A touch screen of 480 g has to be held on the sloping plastic front of a cleaning robot. Its cover glass measures 246 × 156 mm with 8 mm corners; centred behind it, the display body, 228 × 140 mm, drops through an opening in the shell that is 229 mm wide and reaches 73 mm below the middle and 71 mm above. Over a 20 K rise the shell grows 0.2 mm more than the glass at each end, knocks reach 10 g, and 3,000 screens are mounted a year.

Glass fixed rigidly to the shell would be strained each time the shell warms, so the joint has to give sideways. A frame of double-sided acrylic foam tape, 1 mm thick, shears by 0.2 mm at each end, a fifth of its thickness, and needs no screws through the glass.

The outline follows the glass, 246 × 156 mm with 8 mm corners, so no edge shows. The opening is 230 × 146 mm. That clears the display body and the hole in the shell, and the whole frame lies on plastic. It leaves a band of 8 mm at the ends and 5 mm along the long sides, about 4,700 mm² in all. At 10 g the screen pulls with 47 N, or 0.01 MPa.

A steel-rule die cuts the frame in one stroke through tape and liners. One closed piece has no joints at the corners and goes on more squarely than four strips.

The model, in CadQuery:

```python
"""Screen tape. Double-sided acrylic foam tape. It holds the cover glass, and gives as the hood grows with heat"""

import cadquery as cq

SCREEN_GLASS = (246, 156, 2)
SCREEN_R, SCREEN_TAPE_T, SCREEN_TAPE_OPENING = 8, 1, (230, 146, 2)  # corners of the glass; the frame of tape under it
SCREEN_TAPE = (SCREEN_TAPE_T, *SCREEN_GLASS[:2], SCREEN_R, SCREEN_TAPE_OPENING)


def rounded_plate(t, length, width, r):
    return cq.Workplane("XY").box(length, width, t, centered=(True, True, False)).edges("|Z").fillet(r)


def foam_sheet(t, length, width, r, opening=None):
    foam = rounded_plate(t, length, width, r)
    if opening:
        foam = foam.cut(rounded_plate(t, *opening))
    return foam


result = foam_sheet(*SCREEN_TAPE)
```
